A dispenser's plastic guard slides 105 mm by hand, and this piece guides and stops its right-hand edge. It hangs from two bosses with holes for 2.9 mm tapping screws, 115 mm apart along the travel; take the rear boss's lower face as datum, with x right, y forward and z up. The guard's edge hangs down as a lip 3 mm thick, its outer face at x −8.8 and its lower edge at z −8. From that face the head of a screw, 5.5 mm across and 2.4 mm high, sticks out at z −3; it must be stopped at y −12 and y 93. Inside the lip, the screw's boss travels with it and reaches to x −15.5 and down to z −6.2. A hand on the drawn-out guard presses the front end down with about 18 N. A moving shield passes at x −20, and there is room down to z −25. Make 300 a year, to run without grease.

The guard should run lightly and dry, which acetal does well. The section is the same over most of its length, so I mill it from solid, 148 × 20.5 × 11 mm.

A groove 3.6 mm wide takes the 3 mm lip with 0.3 mm at each side, and the lip's edge slides on its floor. On the inner side only a low wall remains, 1.5 mm above that floor. It keeps the lip in and leaves the guard's underside free, with 0.3 mm under the screw's boss.

The outer side has a pocket for the screw's head. It is 110.5 mm long, the travel plus the head, so its closed ends are the two stops and no separate parts are needed.

The 3.4 mm screw holes run through the thick outer side. The front one lies 7 mm from the end, because the guard presses there when drawn out: 18 N × 7 mm is only 126 N mm on the overhang.

The part in OpenSCAD (millimetres):

```openscad
// Guard track. The groove takes the guard's lip; the ends of the side pocket stop its screw.

$fn = 96;

CLEAR_3 = 3.4;
WALL = 3;
GUARD_X = 10;
GUARD_W = 115;
GUARD_FRONT = 290;
GUARD_Z = 207;
GUARD_LIP = 16;
GUARD_TRAVEL = 105;
GUARD_STOP = 157;
TRACK_BOSSES = [[134, 40], [134, 155]];
TRACK_Z = 199;
eps = 0.01;

x = TRACK_BOSSES[0][0];
y = TRACK_BOSSES[0][1];
lip = GUARD_X + GUARD_W - x;
floor = GUARD_Z - GUARD_LIP - TRACK_Z;
stop = GUARD_FRONT - GUARD_STOP - y;

// A block between two corners, its upright edges rounded to r.
module block(x0, x1, y0, y1, z0, z1, r = 0) {
    translate([0, 0, z0])
        linear_extrude(z1 - z0)
            offset(r = r)
                translate([x0 + r, y0 + r])
                    square([x1 - x0 - 2 * r, y1 - y0 - 2 * r]);
}

difference() {
    block(lip - 7, 4.5, -26, 122, floor - 3, 0, 2);
    block(lip - WALL - 0.1, lip + 0.5, -26 - eps, 122 + eps, floor, eps);
    block(lip - 7 - eps, lip, -26 - eps, 122 + eps, floor + 1.5, eps);
    block(lip - 3, lip + 4.5, stop - GUARD_TRAVEL - 2.75, stop + 2.75, floor, eps, 1.6);
    for (boss = TRACK_BOSSES)
        translate([0, boss[1] - y, floor - 4])
            cylinder(d = CLEAR_3, h = 4 - floor + eps);
}
```
